- Keeps a 15 kg slide-in battery from working back off its plug, and gives the door behind it a fixing point.
- Datum: the table that the battery stands on, and the battery's rear face.
- Table: M5 thread 15 mm behind the battery.
- Battery: its lower edge is rounded by 5 mm. Foam at the front and jolts push it back with 350 N, shared by two stops.
- Door: its inner face is about 31 mm behind the battery at 17 mm above the table, and leans forward 2 degrees. An M4 screw comes through it there.
- Some adjustment is needed, as battery and door vary by a few tenths.
- Must come off with one screw when the battery is changed.
- 600 a year, in a dry compartment.

One small channel can do both jobs. Its front leg blocks the battery, its foot is screwed to the table, and its rear leg lies against the door. I laser-cut it from 2 mm mild steel, 30 mm wide, and bend it twice.

The front leg is 13 mm high, enough to catch the battery's flat face above its rounded edge. In the worst case 175 N act at its tip: 175 x 12 = 2,100 N mm over 30 x 2² / 6 = 20 mm³ is 105 MPa, under half of this steel's yield.

The rear leg leans forward 2 degrees with the door. At 17 mm up it holds a self-clinching M4 nut, because 2 mm of sheet would give fewer than three turns of thread and nobody can hold a loose nut behind a closed door.

The foot's hole is 6.6 mm for an M5 screw. That allows 0.8 mm each way to push the stop up against the battery.

The model, in CadQuery:

```python
"""Battery stop. Its front leg holds the pack against the pad, and its rear leg takes a screw of the door.

It is drawn in the machine's coordinates, but centred on y = 0: x points to the rear, the battery's rear face is at x = 292.5, and the top of the table at z = 238."""

import math
import cadquery as cq

SKIRT_TOP = 236
BEND_R = {1.5: 2, 2: 2.5, 3: 4, 4: 5, 5: 7}           # inside radius for each sheet
CLEAR = {3: 3.4, 4: 4.5, 5: 5.5, 6: 6.6, 8: 9}        # clearance hole for each screw
CLINCH = {4: 5.4, 5: 6.4, 6: 8.7}                     # hole for each self-clinching nut
BRACKET_W = 30
BRACKET_T = 2
BATTERY = (175, 380, 165)
BATTERY_X = 205
BATTERY_FLOOR = SKIRT_TOP + 2
BATTERY_BACK = BATTERY_X + BATTERY[0] / 2

PAD_Z = 17
PANEL_LEAN = 2
STOP_REACH = 15
BATTERY_STOP_FOOT = (BATTERY_BACK + STOP_REACH, 0, BATTERY_FLOOR + BRACKET_T)
BATTERY_STOP_LEG = (323.067, 0, BATTERY_FLOOR + PAD_Z)    # on the rear leg's outer face, against the door

t = BRACKET_T
lean = math.radians(PANEL_LEAN)
front, low, top = BATTERY_BACK, BATTERY_FLOOR, BATTERY_STOP_LEG[2] + 9


def rear(z):
    """The x of the rear leg's outer face at height z."""
    return BATTERY_STOP_LEG[0] - (z - BATTERY_STOP_LEG[2]) * math.tan(lean)


part = (
    cq.Workplane("XZ")
    .polyline([
        (front, low),
        (rear(low), low),
        (rear(top), top),
        (rear(top) - t * math.cos(lean), top - t * math.sin(lean)),
        (rear(low + t) - t / math.cos(lean), low + t),
        (front + t, low + t),
        (front + t, low + 13),
        (front, low + 13),
    ])
    .close()
    .extrude(BRACKET_W / 2, both=True)
)

# inside, then outside of the bends
part = part.edges("|Y").edges(
    cq.selectors.BoxSelector((front, -1, low + t - 0.1), (rear(low), 1, low + t + 0.1))
).fillet(BEND_R[t])
part = part.faces("<Z").edges("|Y").fillet(BEND_R[t] + t)

part = part.copyWorkplane(cq.Workplane("XY", origin=BATTERY_STOP_FOOT)).hole(CLEAR[6], 4)
leg_plane = cq.Plane(BATTERY_STOP_LEG, xDir=(0, 1, 0), normal=(math.cos(lean), 0, math.sin(lean)))
part = part.copyWorkplane(cq.Workplane(leg_plane)).hole(CLINCH[4], 4)

result = part
```
